- The soft cup that holds a thigh stump by suction, inside a stiff outer frame.
- Shape: taken from each wearer's limb, which draws out upward.
- Datum: knee axis, z up. Angles run from the outer side over the back, round the middle of the oval section at that height, with the oval scaled to equal width and depth.
- Frame: its inside measures about 132 × 89 mm at z = 80 and 168 × 173 mm at z = 300. It has a large window, where the cup alone holds the muscle.
- A metal anchor under the cup ends at z = 54.1.
- Brim: follows the groin and hip, from z = 245 to 350, against bare skin.
- Suction valve: 14 mm neck and 20 mm sealing flange, from inside, at 150° and z = 92.
- Two 5 mm binding posts to the frame, at 55° and z = 255, and at 105° and z = 225.
- Silicone gaskets, 1 mm thick, seal the holes under the valve's flange and the posts' heads.
- Load: 1,250 N, spread as pressure.
- 3,000 a year, no two alike.

No two cups are alike, so a steel mould is out. A hot sheet is drawn over a form of the limb, then the brim is routed and the holes drilled. LDPE stays flexible, gives with the muscle in the window and is easy to wash.

- The wall is 2.2 mm. From z = 80 up it lies 0.4 mm inside the frame, which backs it up to the frame's own edge, except at the window and the valve's flat. Below z = 80 it draws away from the frame, by up to 10.4 mm at the foot. Between there and the anchor the wall alone holds the flesh, as it does in the window.
- The foot of the cup rests just above the anchor, which takes the end load.
- The brim rolls outward by 7 to 11 mm over its last 19 mm and ends in a rounded lip, so that no edge cuts into the thigh.
- A valve flange cannot seal on a curve, so the wall is pressed in to a flat there. The flat fades out upward, between 14 and 54 mm above the valve, so the form can still be drawn out.
- Holes have 0.2 mm of play on valve and posts.

The part in CadQuery (millimetres):

```python
"""Inner socket."""

import math
import cadquery as cq

ANCHOR_H = 10
FLANGE_RIM = 1
RECEIVER_SHOULDER = 32
KNEE_DOME_Z = 9
SOCKET_FOOT = KNEE_DOME_Z + RECEIVER_SHOULDER - FLANGE_RIM
FRAME_WALL = 4
LINER_WALL = 2.2
LINER_GAP = 0.4
NEST = 0.2
THIGH_ROWS = [(80, -60, 80, -68, 29), (113, -58.5, 91, -75, 35), (146, -56, 101, -79, 48), (200, -52.5, 110, -84, 69), (230, -51.5, 113.5, -86, 78),
              (258, -52, 117, -88, 84), (300, -54, 122, -89, 92), (390, -58, 133, -91, 104)]
SOCKET_ROWS = [(SOCKET_FOOT, -16, 17, -16, 15), (SOCKET_FOOT, -22, 23, -22, 18.5), (42.5, -33, 43, -32, 23.2), (48, -46, 62, -44, 25), (58, -56, 73, -56, 26.5), *THIGH_ROWS]
CUP_FOOT = SOCKET_FOOT + ANCHOR_H  # these rows lie FRAME_WALL + LINER_GAP outside the cup, so its underside comes to z = 54.4, just above the anchor
CUP_ROWS = [(CUP_FOOT, -16, 22, -18, 2), (CUP_FOOT, -28, 38, -28, 11), (53, -43, 57, -42, 20), (62, -55, 72, -56, 26), *THIGH_ROWS]
SOCKET_FULL = 2.15
SOCKET_ANGLES = range(60, 420, 15)
LINER_TRIM = [350, 346, 328, 299, 271, 252, 245, 251, 279, 316, 337, 345]
BRIM_FLARE, BRIM_H = [7, 7, 8, 10, 11, 11, 10, 10, 9, 8, 8, 7], 19  # the brim rolls so far outward, over this height
LINER_EDGE = [(1.8, 1), (1.1, 0.83), (0.55, 0.6), (0.2, 0.32), (0, 0)]
SUCTION_PLACE, SUCTION_FLAT, FLAT_RUN = (150, 92), 1.6, (14, 54)  # angle and height; depth of its flat, which runs out so far above it
SUCTION_D = 14
BINDINGS = [(55, 255), (105, 225)]  # angle, height
BINDING_D = 5
BINDING_GRIP = LINER_WALL + LINER_GAP + FRAME_WALL


def sin(angle):
    return math.sin(math.radians(angle))


def cos(angle):
    return math.cos(math.radians(angle))


def flowing(rows):
    """Curves that pass through the rows and never overshoot them: the row at any run along them, and the whole run."""
    steps = [math.hypot(b[0] - a[0], max(abs(v - u) for u, v in zip(a[1:], b[1:]))) for a, b in zip(rows, rows[1:])]
    rates = [[(v - u) / h for u, v in zip(a, b)] for a, b, h in zip(rows, rows[1:], steps)]
    slopes = [rates[0], *([2 * p * q / (p + q) if p * q > 0 else 0 for p, q in zip(a, b)] for a, b in zip(rates, rates[1:])), rates[-1]]

    def row(s):
        k = 0
        while k < len(steps) - 1 and s > steps[k]:
            s, k = s - steps[k], k + 1
        t, h = s / steps[k], steps[k]
        return [(1 + 2 * t) * (1 - t) ** 2 * a + t * (1 - t) ** 2 * h * p + t * t * (3 - 2 * t) * b + t * t * (t - 1) * h * q
                for a, b, p, q in zip(rows[k], rows[k + 1], slopes[k], slopes[k + 1])]
    return row, sum(steps)


def oval_point(angle, across, deep, full):
    """A point of a superellipse; full is 2 for an ellipse and 4 for a rounded box."""
    r = (abs(cos(angle)) ** full + abs(sin(angle)) ** full) ** (-1 / full)
    return cq.Vector(across * r * cos(angle), deep * r * sin(angle), 0)


def closed_edge(points):
    return cq.Edge.makeSpline(points, periodic=True, parameters=list(range(len(points) + 1)))


def closed_curve(points):
    return cq.Wire.assembleEdges([closed_edge(points)])


def run_to(rows, z):
    """How far along the rows the skin reaches this height."""
    (row, high), low = flowing(rows), 0
    for _ in range(24):
        middle = (low + high) / 2
        low, high = (middle, high) if row(middle)[0] < z else (low, middle)
    return high


def skin_point(row, angle):
    z, x0, x1, y0, y1 = row
    return cq.Vector((x0 + x1) / 2, (y0 + y1) / 2, z) + oval_point(angle, (x1 - x0) / 2, (y1 - y0) / 2, SOCKET_FULL)


def on_socket(angle, z, inset=0):
    """The plane that faces outward at this angle and height, inset under the frame's outside."""
    row, run = flowing(SOCKET_ROWS)[0], run_to(SOCKET_ROWS, z)
    around, up = skin_point(row(run), angle + 1) - skin_point(row(run), angle - 1), skin_point(row(run + 1), angle) - skin_point(row(run - 1), angle)
    out = around.cross(up).normalized()
    return cq.Plane(skin_point(row(run), angle) - out * inset, around, out)


def socket_rings(rows, trim, under=(0,), count=48):
    """Sections of the skin, close together round the floor; the last ones lie so far under the trim line."""
    row, ends = flowing(rows)[0], [run_to(rows, z) for z in round_socket(trim)]
    shares = [(k / count + 3 * (k / count) ** 2) / 4 for k in range(count)]
    runs = [[share * (min(ends) - under[0]) + share ** 3 * (end - min(ends)) * (2 - share) for end in ends] for share in shares]
    return [[skin_point(row(run), a) for run, a in zip(ring, SOCKET_ANGLES)] for ring in runs + [[end - drop for end in ends] for drop in under]]


def round_socket(sizes):
    """Sizes at even angles round the socket, as a smooth wave."""
    wave = closed_edge([cq.Vector(cos(360 * k / len(sizes)), sin(360 * k / len(sizes)), size) for k, size in enumerate(sizes)])
    return [wave.positionAt(a % 360 * len(sizes) / 360, mode="parameter").z for a in SOCKET_ANGLES]


def ring_ways(rings, k):
    """At each point of a section: the way out of the skin, and the way along the skin square to the section."""
    ring, below, above = rings[k], rings[max(k - 1, 0)], rings[min(k + 1, len(rings) - 1)]
    ways = []
    for j, point in enumerate(ring):
        around = ring[(j + 1) % len(ring)] - ring[j - 1]
        up = sum((step * (1 / step.Length ** 2) for step in (above[j] - point, point - below[j]) if step.Length), cq.Vector(0, 0, 0))
        out = around.cross(up).normalized()
        ways.append((out, out.cross(around).normalized()))
    return ways


def inside(rings, inset):
    return [[point - out * inset for point, (out, _) in zip(ring, ring_ways(rings, k))] for k, ring in enumerate(rings)]


def skin(rings):
    """Faces through the sections, lofted a few at a time."""
    count = math.ceil((len(rings) - 1) / 6)
    ends = [round(k * (len(rings) - 1) / count) for k in range(count + 1)]
    # the first face of each loft is its side
    return [cq.Solid.makeLoft([closed_curve(ring) for ring in rings[first:last + 1]]).Faces()[0] for first, last in zip(ends, ends[1:])]


def skinned(*bands):
    """The solid inside skins that follow one another, shut flat at both ends."""
    ends = [cq.Face.makeFromWires(closed_curve(ring)) for ring in (bands[0][0], bands[-1][-1])]
    return cq.Solid.makeSolid(cq.Shell.makeShell([face for rings in bands for face in skin(rings)] + ends))


def buffed_edge(rings, through, profile):
    """Sections of a rounded edge, from the end of one skin to that of the other, which lies so far through the wall."""
    ways = ring_ways(rings, len(rings) - 1)
    return [[point + out * (through * (1 - share)) + along * (profile[0][0] - back) for point, (out, along) in zip(rings[-1], ways)] for back, share in profile]


SUCTION = on_socket(*SUCTION_PLACE, BINDING_GRIP + SUCTION_FLAT)  # the flat inside the inner socket that the valve's flange seals on
BINDING_PLACES = [on_socket(*spot, BINDING_GRIP) for spot in BINDINGS]


def under_valve(point):
    """A point of the inner socket's outside, pressed in where the valve has its flat."""
    (_, above, height), (start, end) = SUCTION.toLocalCoords(point).toTuple(), FLAT_RUN
    proud = height - LINER_WALL
    return point - SUCTION.zDir * (max(proud, 0) * cos(90 * min(max((above - start) / (end - start), 0), 1)) ** 2)


def liner_skins():
    """Inside of the inner socket and of its brim, which rolls outward; the rounded edge and its back; outside of brim and socket."""
    turns = range(0, 81, 10)
    straight = inside(socket_rings(CUP_ROWS, LINER_TRIM, [LINER_WALL + BRIM_H * (1 - sin(turn)) for turn in turns]), FRAME_WALL + LINER_GAP)
    first = len(straight) - len(turns)
    outer = [[under_valve(point) for point in ring] for ring in straight[:first]]
    outer += [[point + out * (flare * (1 - cos(turn))) for point, (out, _), flare in zip(straight[k], ring_ways(straight, first), round_socket(BRIM_FLARE))]
              for k, turn in enumerate(turns, first)]
    inner = inside(outer, LINER_WALL)
    edge = buffed_edge(inner, LINER_WALL, LINER_EDGE)
    return inner[:first + 1], inner[first:], edge, [edge[-1], outer[-1]], outer[first:][::-1], outer[first::-1]


liner = cq.Workplane(obj=skinned(*liner_skins()))
liner = liner.cut(cq.Workplane(SUCTION).circle((SUCTION_D + NEST) / 2).extrude(5 * LINER_WALL / 2, both=True))
for place in BINDING_PLACES:
    liner = liner.cut(cq.Workplane(place).circle((BINDING_D + NEST) / 2).extrude(3 * LINER_WALL / 2, both=True))

result = liner
```
